A capping spindle and its motor ride up and down on a vertical rod beside the bottle. This part carries both.

- Rod: 30 mm. Distances are from its axis, positive away from the bottle.
- Spindle housing: at -145 mm, a 27.97 mm spigot 18 mm long, entering from below against a 31 mm shoulder. It is bonded in.
- Motor: four pillars with M5 threads on a 66 mm square centred at -130 mm. Mass 2.4 kg.
- Height setting: an M12 stud parallel to the rod at +48 mm, with nuts. The part must slide on the rod while being set. The nuts then draw it up against a split clamp, which lies on its top face, grips the rod and has the stud through it.
- Loads: 52 N upward at the spindle, 0.8 N m of twist, and a 32 mm lift about 47 times a minute.
- Yearly need: 40.

The housing's spigot is 18 mm long, so I take 18 mm plate and it finishes flush. The plate moves with every bottle, so it is 6061 aluminium.

All the holes that must line up lie in one flat piece and are milled in one setting: 30.1 mm for the rod, 28 mm for the housing, 13.5 mm for the stud and four of 5.5 mm for the pillar screws. The rod hole has no slit, because the plate has to slide while the nuts set its height; the split clamp above it does the gripping.

In plan it is 90 mm wide under the motor, which leaves about 9 mm outside the pillar holes, and it narrows to 60 mm at the rod. The chuck's push bends it there with 52 x 0.145 = 7.5 N m. Across the 30 mm left beside the rod hole that is about 5 MPa.

CAD program (CadQuery, mm):

```python
"""Capper plate."""

import cadquery as cq

CLEAR = {4: 4.5, 5: 5.5, 6: 6.6, 8: 9, 10: 11, 12: 13.5}
POCKET_R = 185
ROD_D = 30
CAPPER_R = 330
CAPPER_T = 18
JACK_X = 48
MOTOR_OFF = 15
MOTOR_BOLT = 33
SPINDLE_X = POCKET_R - CAPPER_R
HOUSING_D = 28

motor = SPINDLE_X + MOTOR_OFF
outline = [
    (motor - 45, -45),
    (motor + 45, -45),
    (-30, -30),
    (72, -30),
    (72, 30),
    (-30, 30),
    (motor + 45, 45),
    (motor - 45, 45),
]

part = (
    cq.Workplane("XY")
    .polyline(outline)
    .close()
    .extrude(CAPPER_T)
    .edges("|Z")
    .fillet(8)
)

result = (
    part.faces(">Z")
    .workplane(origin=(0, 0, 0))
    .pushPoints([(0, 0)])
    .hole(ROD_D + 0.1)
    .pushPoints([(SPINDLE_X, 0)])
    .hole(HOUSING_D)
    .pushPoints([(JACK_X, 0)])
    .hole(CLEAR[12])
    .center(motor, 0)
    .rarray(2 * MOTOR_BOLT, 2 * MOTOR_BOLT, 2, 2)
    .hole(CLEAR[5])
)
```
